The rigid core of a snake robot's last link; two a year. Datum: centre of the last axle, x forward, z up.

- Rear fork: cheeks 49.4 mm apart inside, with 2.7 mm holes at 45° on a 22 mm circle about the axle. Its web closes the space behind x -30.5, and two M3 screw heads on it, 5.7 mm across at y ±16, z -17, reach forward to x -28.85.
- Front fork: flat web against x 47.25, 42 mm wide, 2.7 mm holes at y ±8, z ±12.
- Tail cover: rests at z 16.75; M3 screws at x 20, y ±21.3.
- Skid plate: against z -16.75; M3 screws at x 28, y ±21.3.
- Floor sensor: 12 x 20 mm, looks down from z -16.75 at x -24; M2 screws at y ±7.5. Its lead goes up to a board above.
- Loads: 300 N pull backward through both forks, 10.6 N m about the vertical at the front web, 200 N blow from above.

Five neighbours screw onto five sides, so I mill one ring from 6061-T6, with threads cut straight into it. It is 75.25 mm long, 49.2 mm wide and 33.5 mm high. The width leaves 0.1 mm a side in the rear fork.

A through pocket of 60 x 37 mm leaves side walls of 6.1 mm, enough for the M3 threads from above and below, and gives the sensor's lead its way up. Its 6 mm corners suit a stout cutter.

The front wall is 7.25 mm thick, for four M2.5 threads. Under 10.6 N m the most loaded screws see about 150 N each. The 300 N haul adds 75 N each there, and 38 N on each of the eight side screws.

Behind x -13 only the sensor has to be held, so the block steps down to a ledge 8.75 mm thick. Seven 14 mm holes, three in each side wall and one in front, save more weight. It is anodised.

The model, in CadQuery:

```python
"""Tail block."""

import cadquery as cq

LINK = 90.5
PITCH = {2: 0.4, 2.5: 0.45, 3: 0.5, 4: 0.7}
SERVO_W = 33.5
SERVO_TAIL = 44.75
HORN_PCD = 22
HORN_SPAN = 49.2
END_HOLES = (24, 16)
SHEET = 2.5
NECK_FRONT = SERVO_TAIL + SHEET
TAP_DEPTH, DRILL_DEPTH = 7.5, 10
SENSOR_HOLES = 15
BLOCK_BACK, BLOCK_POCKET, TAIL_SENSOR_X, SENSOR_THREAD = -28, (60, 37, 10), -24, (4.5, 6.5)  # pocket: length, width, middle
BLOCK_STEP, BLOCK_HOLE, BLOCK_HOLES = (-13, -8), 14, [(0, 0), (17.5, -6), (31, 5)]  # x and z of the step down to the sensor's ledge; lightening holes in the walls
PROPS = [(20, 21.3), (20, -21.3)]
TAIL_GUARD_SCREWS = [(28, y) for _, y in PROPS]


def drill_hole(at, into, d, depth):
    """A blind tapped hole: the thread at its major diameter, then the tap drill with its point."""
    core = (d - PITCH[d]) / 2
    hole = (
        cq.Workplane("XZ")
        .polyline([(0, 0), (d / 2, 0), (d / 2, depth[0]), (core, depth[0]), (core, depth[1]), (0, depth[1] + 0.6 * core)])
        .close()
        .revolve(360, (0, 0, 0), (0, 1, 0))
    )
    return cq.Workplane(obj=hole.val().moved(cq.Plane(at, normal=into).location))


pocket = (
    cq.Workplane("XY")
    .box(*BLOCK_POCKET[:2], SERVO_W + 2)
    .edges("|Z")
    .fillet(6)
    .translate((BLOCK_POCKET[2], 0, 0))
)
step = (
    cq.Workplane("XY")
    .box(LINK, HORN_SPAN + 2, SERVO_W, centered=(False, True, False))
    .translate((BLOCK_STEP[0] - LINK, 0, BLOCK_STEP[1]))
)
side = cq.Workplane("XZ")
front = cq.Workplane("YZ", origin=(NECK_FRONT, 0, 0))

block = (
    cq.Workplane("XY")
    .box(NECK_FRONT - BLOCK_BACK, HORN_SPAN, SERVO_W, centered=(False, True, True))
    .translate((BLOCK_BACK, 0, 0))
    .edges("|Z")
    .edges("<X")
    .chamfer(1)
    .cut(pocket)
    .cut(step)
    .cut(side.pushPoints(BLOCK_HOLES).circle(BLOCK_HOLE / 2).extrude(HORN_SPAN, both=True))
    .cut(front.circle(BLOCK_HOLE / 2).extrude(10, both=True))
    .cut(side.polarArray(HORN_PCD / 2, 45, 360, 4).circle(1.25).extrude(HORN_SPAN, both=True))
    .cut(front.rarray(*END_HOLES[::-1], 2, 2).circle(1.25).extrude(10, both=True))
)
for x, y in PROPS:
    block = block.cut(drill_hole((x, y, SERVO_W / 2), (0, 0, -1), 3, (TAP_DEPTH, DRILL_DEPTH)))
for x, y in TAIL_GUARD_SCREWS:
    block = block.cut(drill_hole((x, y, -SERVO_W / 2), (0, 0, 1), 3, (TAP_DEPTH, DRILL_DEPTH)))
for s in (1, -1):
    block = block.cut(drill_hole((TAIL_SENSOR_X, s * SENSOR_HOLES / 2, -SERVO_W / 2), (0, 0, 1), 2, SENSOR_THREAD))

result = block
```
